- Outer half of a gear case that is also the sprung arm of a robot's left drive wheel.
- Datum: motor axis on the case's inner side; x back to the wheel axle, y up, z outwards.
- Case: rim at z 14.2, outline round radius 18 at (0, 0) and 23 at (59, 0), wall 1.8; 2.2 mm screws at (−14.8, 0), (44, ±19).
- Gear pins Ø2 at (14, 0), (35, 0), ending z 16.1.
- Axle bush 10 × 14 × 5 at (59, 0), from z 14.2.
- Chassis pivot seat: Ø8.2 on the motor axis, z 18.7–21.2.
- Chassis slot, 3.6 wide round z 15.2, ends at (16.6, 25): it must stop the arm at 26° of drop.
- Spring: hooks in at (0, 34), pulls backwards with 6.7 N.
- Switch beam at (−4, 31.5), same slot width: cut until about 22° of drop.
- Wheel load 19 N, 11 mm inside the datum.
- Dust, hair, damp; 300,000 yearly.

Cover, pivot, spring lug, stop and switch flag become one moulding, so nothing has to be aligned afterwards. Glass-filled nylon is stiff enough to keep the bush and pins in place.

The plate is 2 mm thick. An 8 mm stub on the motor axis forms the pivot. The bush is pressed into a 13.95 mm seat behind a lip, and the overhung wheel loads it with about 19 × 10.5/17.2 = 12 N. Small pads close the pin holes, so the pins cannot walk out. Three low ribs inside the rim centre the cover.

The lug is 12 mm wide. The spring bends it with 6.7 N × 16 mm = 107 N mm, or 2 MPa. Its rear edge stands 4 mm behind the pivot, which meets the slot's end at 26°.

The flag is a ring piece of 28.5 to 34 mm radius, from 95° to 119°. It leaves the beam after about 22°. At 2 mm thick it has 0.8 mm of air on each side.

The model, in CadQuery:

```python
"""Left arm cover."""

import math
import cadquery as cq

WALL = 2
SMALL_CLEAR = 2.5
PINION = 12
STAGES = [(0.5, 44), (0.7, 48), (0.8, 48)]  # module, teeth of the wheel
FIRST_X, SECOND_X, ARM = [sum(m * (PINION + z) / 2 for m, z in STAGES[:k]) for k in (1, 2, 3)]
CASE_DEEP = 14.2
CASE_NOSE_R = 18
CASE_TAIL_R = 23
STUB_D = 8
CASE_OUT = CASE_DEEP + WALL
CASE_SCREWS = [(-14.8, 0), (44, 19), (44, -19)]
GEAR_PIN = 2
PIN_PAD = 4.5
BUSH = (10, 14, 5)
BUSH_LIP, BUSH_LIP_D = 0.8, 12.6  # a bush is shut in between this lip and its gear
HOOK_HIGH = 34
HOOK_BACK = 4


def polar(r, angle, about=(0, 0)):
    return about[0] + r * math.cos(math.radians(angle)), about[1] + r * math.sin(math.radians(angle))


def level(z):
    return cq.Workplane("XY", origin=(0, 0, z))


def case_outline(grow=0):
    nose, tail = CASE_NOSE_R + grow, CASE_TAIL_R + grow
    normal = math.degrees(math.acos((nose - tail) / ARM))
    return (
        level(CASE_DEEP)
        .moveTo(*polar(nose, normal))
        .threePointArc((-nose, 0), polar(nose, -normal))
        .lineTo(*polar(tail, -normal, (ARM, 0)))
        .threePointArc((ARM + tail, 0), polar(tail, normal, (ARM, 0)))
        .close()
    )


def gear_cover():
    cover = case_outline().extrude(WALL)

    # register
    ring = case_outline(-2.1).extrude(-1.5).cut(case_outline(-3.3).extrude(-1.5))
    for a, b in ((-6, 18), (56, 90)):
        cover = cover.union(ring.intersect(level(CASE_DEEP).center((a + b) / 2, 0).rect(b - a, 60).extrude(-1.5)))

    bush_rim = (
        level(CASE_OUT)
        .center(ARM, 0)
        .circle(BUSH[1] / 2 + 2)
        .circle(BUSH_LIP_D / 2)
        .extrude(CASE_DEEP + BUSH[2] + BUSH_LIP - CASE_OUT)
    )
    bush_seat = level(CASE_DEEP).center(ARM, 0).circle((BUSH[1] - 0.05) / 2).extrude(BUSH[2])
    cover = cover.union(bush_rim).cut(bush_seat)

    stub = level(CASE_OUT).circle(STUB_D / 2).extrude(5.5).faces(">Z").edges().chamfer(0.4)
    cover = (
        cover.union(level(CASE_OUT).circle(6).extrude(WALL))
        .union(stub)
        .cut(level(CASE_DEEP).circle(4.5 / 2).extrude(WALL + 3.8))
    )

    pins = [(FIRST_X, 0), (SECOND_X, 0)]
    return (
        cover.cut(level(CASE_DEEP).pushPoints(CASE_SCREWS).circle(SMALL_CLEAR / 2).extrude(WALL))
        .cut(level(CASE_DEEP).pushPoints(pins).circle((GEAR_PIN + 0.05) / 2).extrude(WALL))
        .union(level(CASE_OUT).pushPoints(pins).circle(PIN_PAD / 2).extrude(1))  # shut the pins in
    )


# spring lug
lug = (
    level(CASE_DEEP)
    .polyline([(-8, 15), (HOOK_BACK, 15), (HOOK_BACK, HOOK_HIGH + 3.5), (-8, HOOK_HIGH + 1.5)])
    .close()
    .extrude(WALL)
    .edges("|Z")
    .edges("not <Y")
    .fillet(2)
)

# flag: it leaves the switch's beam at 22 degrees of drop
flag = (
    level(CASE_DEEP)
    .moveTo(*polar(57 / 2, 95))
    .threePointArc(polar(57 / 2, 107), polar(57 / 2, 119))
    .lineTo(*polar(HOOK_HIGH, 119))
    .threePointArc(polar(HOOK_HIGH, 107), polar(HOOK_HIGH, 95))
    .close()
    .extrude(WALL)
)

result = (
    gear_cover()
    .union(lug)
    .union(flag)
    .cut(level(CASE_DEEP).center(0, HOOK_HIGH).circle(1).extrude(WALL))
)
```
